We need a pivot pin for the hand lever that locks a folding drone arm; 4,000 a year.

Take the pin's middle as datum. The lever is a fork 23 mm wide overall, with a reamed 10 mm bore through both cheeks. The cheeks begin 3.4 mm either side of the middle. Between them a tension link with an M6 × 0.75 male thread enters square to the pin, and ends inside it.

The link pulls up to 1.65 kN at the middle, and the cheeks hold against it. The lever turns about 92° on the pin each time the arm is folded or spread, with that load only near its shut end. Nothing should stick out far enough to catch a glove. Expect rain, fertiliser and daily washing.

The cross thread that takes the link is also the weak point. Each cheek carries 825 N, centred 7.4 mm from the middle. Allowing for the thread's width, the moment there is about 4.9 N·m. With a 6 mm hole through a 10 mm pin, the modulus left is only 18 mm³, so the stress is about 270 MPa. A plain stainless pin would yield near that, so I use 42CrMo4 with a zinc finish.

The diameter is 9.94 mm, 0.06 mm under the bore, so the lever turns freely without rocking. The pin is turned, cross-tapped M6 × 0.75 right through, and ground.

It is 24 mm long, so 0.5 mm shows at each side of the lever, and that is all chamfer. It needs no head or clip: once the link is screwed in, the pin can't slide out.

CAD program (CadQuery, mm):

```python
"""Short pin."""

import cadquery as cq

LINK_D = 6
SHORT_PIN_D = 10
PIN_PLAY = 0.06
LEVER_HALF = 11.5

SHORT_PIN_R = (SHORT_PIN_D - PIN_PLAY) / 2

pin = (
    cq.Workplane("XY")
    .circle(SHORT_PIN_R)
    .extrude(LEVER_HALF + 0.5, both=True)
    .faces("|Z")
    .edges()
    .chamfer(0.5)
)
link_hole = cq.Workplane("YZ").circle(LINK_D / 2).extrude(SHORT_PIN_D / 2, both=True)

result = pin.cut(link_hole)
```
